- Cover that runs round a bench instrument at deck height, holds its display and keeps room light out of the dark chamber above the deck.
- Datum: on the bench, at the middle of the case's back; x forward, z up.
- Deck top at z = 240, with M4 threads at (60, ±170), (220, ±169) and (360, ±160). A foam frame, 3 mm thick, lies on it.
- Lower covers reach up inside the band, 183 mm from the middle at their widest.
- The top cover stands on the band at z = 256, up to 186.5 mm from the middle. Ahead of x = 391 the hood's rim falls at 19°.
- Display with keys: 93 × 116 mm, in a slope of 19°, from x = 429 on. USB socket at y = 120.
- Hands reach the deck through it.
- 300 a year.

Light must not pass between band and deck, nor under the top cover. A rib runs all round inside and ends at z = 242, so it squeezes the foam by a third. A 3 mm lip stands behind the top cover's rim.

One piece with ribs, lips and screw wells suits injection moulding: ABS, 4 mm walls, painted. The front leans forward by 6° and the back by 8.5°. Drawn straight up, one of them would lock in the mould. The band is drawn forward at 7.2° instead, which leaves each over 1° of draft, and ribs and wells follow that angle.

Six wells go down to the deck, with 3 mm floors under the screw heads. Six short ribs back the lower covers' tops. The work opening runs from about x = 26 to 401. In front, the top falls at 19° with the hood's rim and carries the display's window and a notch for the USB socket.

The part in CadQuery (millimetres):

```python
"""Waist band."""

import math
import cadquery as cq

DEPTH = 525
WIDTH = 390
WALL = 4
FLANK_R, WIDEST_X = 2500, 130  # seen from above, every flank is an arc
NOSE_HALF = 68  # the raised strip down the middle of hood, band and base
BASE_Z = 17
BASE_HALF = 176
BASE_DRAFT = 1.8
BASE_TOP = 238
BAND_Z, BAND_TOP, BAND_FRONT, BAND_FRONT_Z = 208, 256, 500, 219
BAND_DRAFT, BAND_REAR_LEAN, BAND_FRONT_LEAN = 1.5, 8.5, 6
KNEE_X, SLOPE, UNDER_SLOPE = 391, 19, 10
CONSOLE_RISE, CONSOLE_REAR, CONSOLE_STEP = 3, 420, 12
BAND_PULL = 7.2  # the band leaves its mould leaning forward by this angle
OPENING_IN, OPENING_REAR, OPENING_FRONT = 33, 26, 401
BAND_BOSSES_X, BAND_BOSS_IN, BAND_BOSS_R, WELL_FLOOR, BAND_RIBS_X = (60, 220, 360), 24, 6.2, 3, (110, 300, 400)
RIB_EDGE, RIB_DRAFT = 2, 1
TRAP_REAR = 21
TRAP_FRONT = 407
TRAP_CORNER = 8
LIP_HIGH, LIP_GAP, LIP_END = 3, 1, 380  # a lip on the band stands behind the top cover's rim
USB_Y, USB_W, USB_X, USB_Z = 120, 28, 486, 206
TOP_HALF = 186.5
TOP_REAR = 10
FOAM_T = 3  # soft black polyurethane foam; it presses with 5 kPa when squeezed by a third
HOOD_FRONT = 416
BEZEL_X = 429
BEZEL_LENGTH = 84
BEZEL_HALF = 58
BEZEL_BULGE = 9
DECK_Z = 230
DECK_T = 10
DECK_TOP = DECK_Z + DECK_T


def tan(degrees):
    return math.tan(math.radians(degrees))


def flank(x, half):
    """Half the width at x of a plan whose widest place is half."""
    return half - FLANK_R + math.sqrt(FLANK_R**2 - (x - WIDEST_X) ** 2)


def ledge(x):
    """Height of the sloping plane that the ledge and the top cover's rim share."""
    return BAND_TOP - (x - KNEE_X) * tan(SLOPE)


CLEAR = {2: 2.4, 3: 3.4, 4: 4.5, 5: 5.5, 8: 8.5}

SCREEN = cq.Location((BEZEL_X, 0, ledge(BEZEL_X) + CONSOLE_RISE), (0, 1, 0), SLOPE)
BAND_BOSSES = [(x, side * round(flank(x, WIDTH / 2) - BAND_BOSS_IN)) for x in BAND_BOSSES_X for side in (-1, 1)]


def loft(wires):
    return cq.Workplane(obj=cq.Solid.makeLoft(wires, True))


def plan(z, rear, front, half, corner):
    """The case seen from above: straight back, arched flanks, a straight front."""
    middle = (rear + front) / 2
    outline = (
        cq.Workplane("XY", origin=(0, 0, z))
        .moveTo(rear, -flank(rear, half))
        .threePointArc((middle, -flank(middle, half)), (front, -flank(front, half)))
        .lineTo(front, flank(front, half))
        .threePointArc((middle, flank(middle, half)), (rear, flank(rear, half)))
        .close()
        .val()
    )
    return outline.fillet2D(corner, outline.Vertices())


def nose(z, rear, front, half, bulge, corner):
    """The middle strip seen from above, with its bulging front."""
    outline = (
        cq.Workplane("XY", origin=(0, 0, z))
        .moveTo(front, half)
        .lineTo(rear, half)
        .lineTo(rear, -half)
        .lineTo(front, -half)
        .threePointArc((front + bulge, 0), (front, half))
        .close()
        .val()
    )
    return outline.fillet2D(corner, [v for v in outline.Vertices() if v.Center().x > front - 0.01])


def across(points):
    """A side view's polygon, run across the case."""
    return cq.Workplane("XZ", origin=(0, 300, 0)).polyline(points).close().extrude(600)


def top_edges(part):
    return part.faces().filter(lambda f: f.normalAt().z > 0.9).edges()


def band_front(z):
    return BAND_FRONT + (z - BAND_FRONT_Z) * tan(BAND_FRONT_LEAN)


def waist(inset=0.0):
    """The blue band as one body, not yet cut off below."""
    levels, drop = (170, BAND_TOP + 10), inset / math.cos(math.radians(SLOPE))
    edge = 0 if inset else 2.5
    knee = KNEE_X - inset * tan(SLOPE / 2)
    wings = loft([
        plan(z, inset + (z - BAND_Z) * tan(BAND_REAR_LEAN), band_front(z) - inset,
             WIDTH / 2 - inset - (z - BAND_Z) * tan(BAND_DRAFT), max(4 - inset, 1))
        for z in levels
    ]).cut(across([(-20, BAND_TOP - inset), (knee, BAND_TOP - inset), (540, ledge(540) - drop), (540, 300), (-20, 300)]))
    console = loft([
        nose(z, CONSOLE_REAR + inset + (z - BAND_TOP) * tan(SLOPE), band_front(z) + CONSOLE_STEP - inset,
             NOSE_HALF - inset - (z - BAND_FRONT_Z) * tan(3),
             DEPTH - BAND_FRONT - CONSOLE_STEP - inset / 4, max(4 - inset, 1))
        for z in levels
    ]).cut(across([(x, ledge(x) + CONSOLE_RISE - drop) for x in (360, 540)] + [(540, 300), (360, 300)]))
    if edge:
        wings = top_edges(wings).filter(lambda e: abs(e.Center().x - knee) > 1 or abs(e.Center().y) > 1).fillet(edge)
        console = top_edges(console).fillet(edge - 0.5)
    return wings.union(console)


def under_band():
    """All that lies below the band's lower edge."""
    return (
        across([(-100, BAND_Z), (-100, 60), (640, 60), (640, BAND_Z - (640 - KNEE_X) * tan(UNDER_SLOPE)), (KNEE_X, BAND_Z)])
        .edges(cq.selectors.NearestToPointSelector((KNEE_X, 0, BAND_Z)))
        .fillet(200)
    )


def usb_notch():
    height = 25
    grow = height * tan(3)
    return (
        cq.Workplane("XY", origin=(USB_X + 20, USB_Y, USB_Z))
        .rect(40, USB_W)
        .workplane(offset=height)
        .rect(40 + 2 * grow, USB_W + 2 * grow)
        .loft(ruled=True)
    )


def band_windows():
    """The work opening, the display's window and the USB notch."""
    opening = loft([
        plan(z, OPENING_REAR - grow, OPENING_FRONT + grow, WIDTH / 2 - OPENING_IN + grow, 10 + grow)
        for z in (244, 264) for grow in [(z - 252) * tan(BAND_PULL + 3)]
    ])
    window = loft([
        nose(n, 5.5 - grow, BEZEL_LENGTH - 4.5 + grow, BEZEL_HALF - 5 + grow / 4, BEZEL_BULGE - 2, 2)
        for n in (-WALL - 2, 2) for grow in [(n + WALL) * tan(SLOPE - BAND_PULL + 3)]
    ])
    return [opening, cq.Workplane(obj=window.val().moved(SCREEN)), usb_notch()]


def band_rib(x, side):
    """A rib inside the band's skirt that backs the top of a grey panel."""
    pull = cq.Plane((x, 0, BASE_TOP), (0, side, 0), (tan(BAND_PULL), 0, 1))
    near = flank(x - 4, BASE_HALF + (BASE_TOP - BASE_Z) * tan(BASE_DRAFT)) + 1
    return loft([
        cq.Wire.makePolygon(
            [pull.toWorldCoords(p) for p in ((near - n / 50, -t, n), (near + 14, -t, n), (near + 14, t, n), (near - n / 50, t, n))],
            close=True,
        )
        for n, t in ((-16, 0.9), (18, 1.3))
    ]).intersect(mid_wall)


def boss_cones(z, bottom_r, top_r, height):
    """A cone at each of the band's six screws."""
    cone = cq.Solid.makeCone(bottom_r, top_r, height)
    return (
        cq.Workplane("XY", origin=(0, 0, z))
        .pushPoints(BAND_BOSSES)
        .eachpoint(lambda loc: cone.moved(loc), True, combine=True)
    )


def band_wells():
    """The insides of the six screw wells, tapered so that they draw along the leaning pull."""
    taper, deep = tan(BAND_PULL + 1.5), BAND_TOP + 2 - DECK_TOP - WELL_FLOOR
    holes = boss_cones(DECK_TOP, CLEAR[4] / 2, CLEAR[4] / 2 + WELL_FLOOR * taper, WELL_FLOOR)
    return holes.union(boss_cones(DECK_TOP + WELL_FLOOR, 4.2, 4.2 + deep * taper, deep))


def band_fence(edge_z, root_z, rear, front, half, corner):
    """A rib that runs all round the band; its middle line is given at its edge, and it leans with the pull."""
    outer, inner = [
        loft([
            plan(z, rear - grow, front + grow, half + grow, corner + grow)
            .moved(cq.Location(((z - edge_z) * tan(BAND_PULL), 0, 0)))
            for z in (edge_z, root_z) for grow in [way * (RIB_EDGE / 2 + abs(z - edge_z) * tan(RIB_DRAFT))]
        ])
        for way in (1, -1)
    ]
    return outer.cut(inner)


mid_wall = waist(WALL / 2)
inset = WALL + LIP_GAP + RIB_EDGE / 2
trap = band_fence(
    DECK_TOP + FOAM_T * 2 / 3, BAND_TOP - 1, TRAP_REAR, TRAP_FRONT, WIDTH / 2 - BAND_BOSS_IN, TRAP_CORNER
).intersect(mid_wall)
lip = band_fence(
    BAND_TOP + LIP_HIGH, BAND_TOP - 1, TOP_REAR + inset + 0.5, HOOD_FRONT, TOP_HALF - inset, 4
).cut(across([(LIP_END, 240), (520, 240), (520, 270), (LIP_END, 270)]))

band = (
    waist()
    .cut(waist(WALL))
    .cut(under_band())
    .union(boss_cones(DECK_TOP, BAND_BOSS_R, BAND_BOSS_R + 13 * tan(BAND_PULL + 1.5), 13))
)
for x in BAND_RIBS_X:
    for side in (-1, 1):
        band = band.union(band_rib(x, side))
band = band.union(trap).union(lip)
for window in band_windows():
    band = band.cut(window)
band = band.cut(band_wells())

result = band
```
